A vehicle's body slides up and down on vertical 60 mm columns. Each column needs an end stop on its top.

The column's top face is the datum, with an M16 thread in its centre. The body's guide sleeve, 65 mm inside and 90 mm outside, comes up from below and must strike the stop level with that face. At the bottom of the stroke the deck comes down to 26 mm above the datum, and the stop with its fastening must fit under it.

If the pump runs against the stops, each takes 18 kN. When the vehicle is craned, the wheels hang from them. The sleeve must be able to pass over the column before the stop goes on. 160 a year.

Height is the tight limit. Under 26 mm there is room for a 14 mm disc and the 10 mm head of an M16 bolt, with 2 mm left over.

The disc is 80 mm across. It overhangs the column by 10 mm all round and catches the sleeve's end outside its chamfered bore.

The sleeve pushes up near the rim while the bolt holds the middle, so the disc bends like a dish. Across a diameter, 9 kN × 16 mm on a section of 62.5 × 14 mm gives about 70 MPa. Quenched and tempered 42CrMo4 takes that with a wide margin and resists denting by repeated contact.

It is turned from a slice of bar, with a plain 17.5 mm hole and 1 mm chamfers on the rims, then blackened. Both faces are alike, so it can't be fitted upside down.

The model, in build123d:

```python
"""Stop collar."""

import math
from build123d import *

CLEAR = {3: 3.4, 4: 4.5, 5: 5.5, 6: 6.6, 8: 9, 10: 11, 12: 13.5, 16: 17.5}  # clearance holes, ISO 273 medium
COLLAR_D = 80
COLLAR_T = 14


def stepped(start, steps, edge, bore=False):
    """(radius, z) along a shaft or bore of (diameter, up to z) steps, with a chamfer on each outer corner."""
    inward, points, z0 = (1 if bore else -1), [], start
    for k, (d, z1) in enumerate(steps):
        r = d / 2
        before = edge if k == 0 else min(edge, inward * (steps[k - 1][0] - d) / 2)
        after = edge if k == len(steps) - 1 else min(edge, inward * (steps[k + 1][0] - d) / 2)
        points += [(r + inward * before, z0), (r, z0 + before)] if before > 0 else [(r, z0)]
        points += [(r, z1 - after), (r + inward * after, z1)] if after > 0 else [(r, z1)]
        z0 = z1
    return [p for k, p in enumerate(points) if k == 0 or math.dist(p, points[k - 1]) > 1e-6]


def half_section(outside, inside=None):
    """The sketch that a turned piece is revolved from."""
    inside = inside or [(0, outside[0][1]), (0, outside[-1][1])]
    with BuildSketch(Plane.XZ, mode=Mode.PRIVATE) as section:
        Polygon(*outside, *inside[::-1], align=None)
    return section.sketch


COLLAR_OUTSIDE, COLLAR_INSIDE = stepped(0, [(COLLAR_D, COLLAR_T)], 1), [(CLEAR[16] / 2, 0), (CLEAR[16] / 2, COLLAR_T)]

with BuildPart() as collar:
    revolve(half_section(COLLAR_OUTSIDE, COLLAR_INSIDE), Axis.Z)

result = collar.part
```
